- The outer ring of a drone motor's rotor. It closes the magnetic circuit behind the magnets and holds them against 4,320 rpm.
- Datum: axis; Z from the motor's mounting face.
- Above: an aluminium rotor top with a 105.28 mm spigot from Z 31 to a shoulder at Z 37.5. Slots break the spigot below Z 32.5. The ring is fitted with retaining compound. The top's rim is 108.6 mm across.
- Inside: 42 magnets, 6 mm wide, Z 14.5 to 32.5, outer faces at radius 52.5, bonded with a 0.1 mm film. Their upper ends sit between lips on the rotor top, which take the torque of 14.9 N m.
- Below: a fixed rim ends at Z 10.5.
- It must stay tight from -20 to 130 °C, in rain, and be as light as possible.
- Quantity: 1,200 a year.

The ring needs magnetic steel with some strength, so I choose S355, turned and parted from 4 inch pipe; solid bar would nearly all become chips.

With about 1 T at a magnet's face, half its width, 3 mm, feeds each way into a 1.7 mm wall: about 1.8 T at most, near saturation. A thinner wall would choke the flux; a thicker one only adds mass.

The bore is 105.2 mm, 0.08 tight on the spigot. At 130 °C a loose ring grows by 0.14 mm and drops on. On the aluminium, the fit shrinks to 0.03 mm at -20 °C and tightens when hot. I estimate 320 MPa at 130 °C. S355 yields at 355 when cold, but at only about 310 when that hot, so the ring has no margin: it may stretch and lose some of the 0.03 mm. This needs a hot test, then a check that the ring is still tight at -20 °C. If it is not, the ring needs a stronger steel, such as S460.

The ring runs from Z 11.5 to the shoulder and leaves 1 mm above the fixed rim. Black coating stops rust, except where the ring grips; there the steel is bare, and the retaining compound must keep the rain out.

CAD program (FreeCAD, mm):

```python
"""Flux ring."""

import FreeCAD as App
import Part
from FreeCAD import Vector

MOTOR_D = 108.6
MOTOR_R = MOTOR_D / 2
EDGE = 0.3  # edge breaks and lead-ins
FLUX_BORE, FLUX_Z, FLUX_TOP = 105.2, 11.5, 37.5

bore_r = FLUX_BORE / 2
section = Part.Face(Part.makePolygon([Vector(r, 0, z) for r, z in (
    (bore_r + EDGE, FLUX_Z),
    (MOTOR_R - EDGE, FLUX_Z),
    (MOTOR_R, FLUX_Z + EDGE),
    (MOTOR_R, FLUX_TOP - EDGE),
    (MOTOR_R - EDGE, FLUX_TOP),
    (bore_r + EDGE, FLUX_TOP),
    (bore_r, FLUX_TOP - EDGE),
    (bore_r, FLUX_Z + EDGE),
    (bore_r + EDGE, FLUX_Z),
)]))
ring = section.revolve(Vector(0, 0, 0), Vector(0, 0, 1), 360)

result = ring
Part.show(result)
```
